The lithium pack of a worn robot lies in an open bay at the bottom of its electronics box, and needs a cover. Positions are in mm from the middle of the box's lower edge.

- The box is 190 wide, with corners of 6 radius. The bay is open from 2 to 50 up. Its rim and the neighbouring lid, which starts at 50, are flush.
- M3 threads for the cover: 89 to each side, 26 up.
- The lid's own M3 button heads, 89 to each side and 45.5 up, must stay reachable.
- The pack lies 3 below the rim. A soft strap over it, 25 wide, comes to 0.6 below.
- A bump of 1 kN from a rail end 30 across must not reach the pack's cells.
- Opened for every charge, without tools.
- Ten a year, no tooling.

Stiffness over a 48 mm span decides this part. Taken as a point load on a long plate, 1 kN bends 1.5 mm of aluminium by 0.01695 x 1,000 x 48² / 22,400 = 1.7 mm, less than the 3 mm to the pack. But over the strap only 0.6 mm is free: there 1 kN would bend such a door 1.1 mm further than the gap allows, and the webbing would pass the load on to the cells. So the sheet is 2.5 mm thick, which bends 1.7 x (1.5 / 2.5)³ = 0.4 mm and stays clear of the strap. Nylon would have to be about 8.5 mm thick for the same. I choose 7075 for its yield strength and expect it to hold about 3.3 kN, which a test must show.

The door is a flat blank cut from sheet. It follows the box's outline and laps 4 mm over the lid's edge, so all four sides are carried. The two upper corners are cut away from 83 mm out and 39.5 mm up, which clears the lid's screw heads by 3 mm. Two 3.4 mm holes take thumb screws.

The part in OpenSCAD (millimetres):

```openscad
// Battery door.

$fn = 96;

BOX = [190, 156];
BOX_R = 6;
BOX_POST = 9;
BOX_INSET = 6;
BATTERY_AT = [12, 26];
BATTERY_BAY = 50;
// the bay's door lies on the rim and on the lid's edge, and passes the lid's screws; a bump doesn't bend it down to the battery's strap
DOOR_T = 2.5;
DOOR_LAP = 4;
DOOR_NOTCH = 6;
DOOR_R = 3;
CLEAR = 3.4;  // clearance hole for M3
eps = 0.01;

BOX_MIDDLE = [0, BOX[1] / 2];
LID_SCREWS = [for (side = [-1, 1]) [side * (BOX[0] / 2 - BOX_INSET), BATTERY_BAY - BOX_POST / 2]];
DOOR_SCREWS = [for (p = LID_SCREWS) [p[0], BATTERY_AT[1]]];

module box_outline() {
    translate(BOX_MIDDLE)
        offset(r = BOX_R)
            square([BOX[0] - 2 * BOX_R, BOX[1] - 2 * BOX_R], center = true);
}

module notched() {
    difference() {
        intersection() {
            box_outline();
            translate([-BOX[0] / 2 - eps, -eps])
                square([BOX[0] + 2 * eps, BATTERY_BAY + DOOR_LAP + eps]);
        }
        for (p = LID_SCREWS)
            translate([p[0] + DOOR_NOTCH * sign(p[0]), p[1] + DOOR_NOTCH])
                square(4 * DOOR_NOTCH, center = true);
    }
}

module outline() {
    difference() {
        // rounds the inner and the outer corners of the notches
        offset(r = DOOR_R)
            offset(r = -2 * DOOR_R)
                offset(delta = DOOR_R)
                    notched();
        for (p = DOOR_SCREWS)
            translate(p)
                circle(d = CLEAR);
    }
}

linear_extrude(height = DOOR_T)
    outline();
```
